This plate carries a floor scrubber's curved squeegee, lets it swing 7° each way and must release it rearward, with its castors, when it snags; 300 a year, in dirty water. From the vertical pivot, a 10 mm pin in the bracket above, two more 10 mm pins stand at 66 mm radius, 27° either side of straight back. Below lies an aluminium beam, 44 mm wide and 19 mm deep, on a 790 mm arc centred 632 mm ahead, with M6 hand knobs 110 mm out and 150 mm back, and 424 mm out and 34 mm back, 44 mm wide castor arms 190 mm out, from 123 mm back, and a 32 mm suction port 158 mm back; a foot may load one end, 520 mm out, with 430 N.

A flat plate can be pivot, guide and clamp at once, so I cut it by laser from 9.53 mm S235 and powder coat it. The pivot hole is plugged meanwhile, as 0.07 mm of powder a side would close it to 9.96 mm, and its bare wall is greased when the pin goes in.

It has a 10.1 mm pivot hole and two slots, 11.6 mm wide, whose ends stop the swing just past 7°. The heads of all three pins also keep the plate from tipping. Each knob sits in a slot that opens to the rear, 6.6 mm wide at the seat and widening to 7.5 to 7.7 mm where it leaves the plate. A snag overcomes the knobs' friction and the beam slides out. The castor arms must follow, so their notches are 52 mm wide and open to the rear as well.

Those notches leave 42 mm of plate. The foot brings 430 x 0.356 = 153 N m there. By stiffness the clamped beam takes about 73%, which leaves 41 N m for the plate, or 64 MPa. The 32 mm port lets the suction through.

The model, in build123d:

```python
"""Swing plate. The machine's left is +x and its rear +y; the pivot stands at x = 0, y = 1392, and the underside lies at z = 0. The knobs' slots are open to the rear: a squeegee that catches on something pulls out of them, with its castors."""

import math
from build123d import *

Y = Vector(0, 1, 0)
SIDES = (1, -1)
HEAVY = 9.53
CLEAR = {3: 3.2, 4: 4.5, 5: 5.5, 6: 6.6, 8: 9, 10: 11, 2.9: 3.2}
PIN_BORE = 10.1
PLAY = 0.2
SWIVEL_Z, SWING_Y, SWING, GUIDE_R, GUIDE_ANGLE = 136, 1392, 7, 66, 27
BEAM_R = 790
BEAM_Y = 760
BEAM_Z = SWIVEL_Z - PLAY - HEAVY
CLAMP_ANGLES = (8, 32.5)
CASTOR, CASTOR_ARM_W, CASTOR_SCREW_Y = (190, 1592), 44, 1527


def outline(corners, radius=0):
    """A closed sketch through corners (u, v) or (u, v, radius)."""
    points, edges, ends = [Vector(c[0], c[1]) for c in corners], [], []
    for k, (corner, p) in enumerate(zip(corners, points)):
        r = corner[2] if len(corner) > 2 else radius
        a, b = (points[k - 1] - p).normalized(), (points[(k + 1) % len(points)] - p).normalized()
        half = math.radians(a.get_angle(b)) / 2
        ends.append((p + a * (r / math.tan(half)), p + (a + b).normalized() * (r / math.sin(half) - r), p + b * (r / math.tan(half))) if r else (p, p, p))
    for k, (start, middle, end) in enumerate(ends):
        assert (start - ends[k - 1][2]).dot(points[k] - points[k - 1]) > -1e-6, f"radii overlap before {corners[k]}"
        if (ends[k - 1][2] - start).length > 1e-6:
            edges.append(Edge.make_line(ends[k - 1][2], start))
        if start != end:
            edges.append(Edge.make_three_point_arc(start, middle, end))
    face = Face(Wire(edges))
    return face if face.normal_at().Z > 0 else -face


def both_sides(line):
    """A symmetric outline from its left half."""
    return [*line, *((-x, z, *r) for x, z, *r in line[::-1])]


def oblong(u0, u1, v0, v1, radius=0):
    return outline([(u0, v0), (u1, v0), (u1, v1), (u0, v1)], radius)


def disc(d, u=0, v=0):
    return Pos(u, v) * Face(Wire.make_circle(d / 2))


def wrap(a, ra, b, rb):
    """The outline round two circles: a link, a slot or a belt."""
    a, b = Vector(*a), Vector(*b)
    way = (b - a).normalized()
    left, right = (way.rotate(Axis.Z, s * math.degrees(math.acos((ra - rb) / (b - a).length))) for s in SIDES)
    return Face(Wire([Edge.make_line(a + right * ra, b + right * rb), Edge.make_three_point_arc(b + right * rb, b + way * rb, b + left * rb),
                      Edge.make_line(b + left * rb, a + left * ra), Edge.make_three_point_arc(a + left * ra, a - way * ra, a + right * ra)]))


def on_beam(angle, radius=BEAM_R, z=BEAM_Z):
    return Vector(0, BEAM_Y, z) + (Y * radius).rotate(Axis.Z, -angle)


def guide_pin(side, swing=0):
    return Vector(0, SWING_Y) + (Y * GUIDE_R).rotate(Axis.Z, side * GUIDE_ANGLE + swing)


edge, end, notch = lambda angle, out: tuple(on_beam(angle, BEAM_R + out))[:2], CLAMP_ANGLES[1] + 1.5, CASTOR_ARM_W / 2 + 4
half = [(48, SWING_Y - 22, 15), (84, 1472, 40), (*edge(19, -42), 300), (*edge(end, -17), 10), (*edge(end, 15), 10), (*edge(19, 22), 20), (*edge(CLAMP_ANGLES[0] - 2, 22), 20), (*edge(2, 32), 20)]
with BuildPart() as plate:
    with BuildSketch():
        add(outline(both_sides(half)))
        add([disc(PIN_BORE, 0, SWING_Y), disc(32, 0, BEAM_Y + BEAM_R), *(wrap(guide_pin(s, -SWING), 5.8, guide_pin(s, SWING), 5.8) for s in SIDES)], mode=Mode.SUBTRACT)
        add([Pos(edge(s * angle, 0)) * wrap((0, 0), CLEAR[6] / 2, (0, 60), 5) for s in SIDES for angle in CLAMP_ANGLES], mode=Mode.SUBTRACT)
        add([Pos(s * CASTOR[0], CASTOR_SCREW_Y) * oblong(-notch, notch, -15, 80, 6) for s in SIDES], mode=Mode.SUBTRACT)
    extrude(amount=HEAVY)

result = plate.part
```
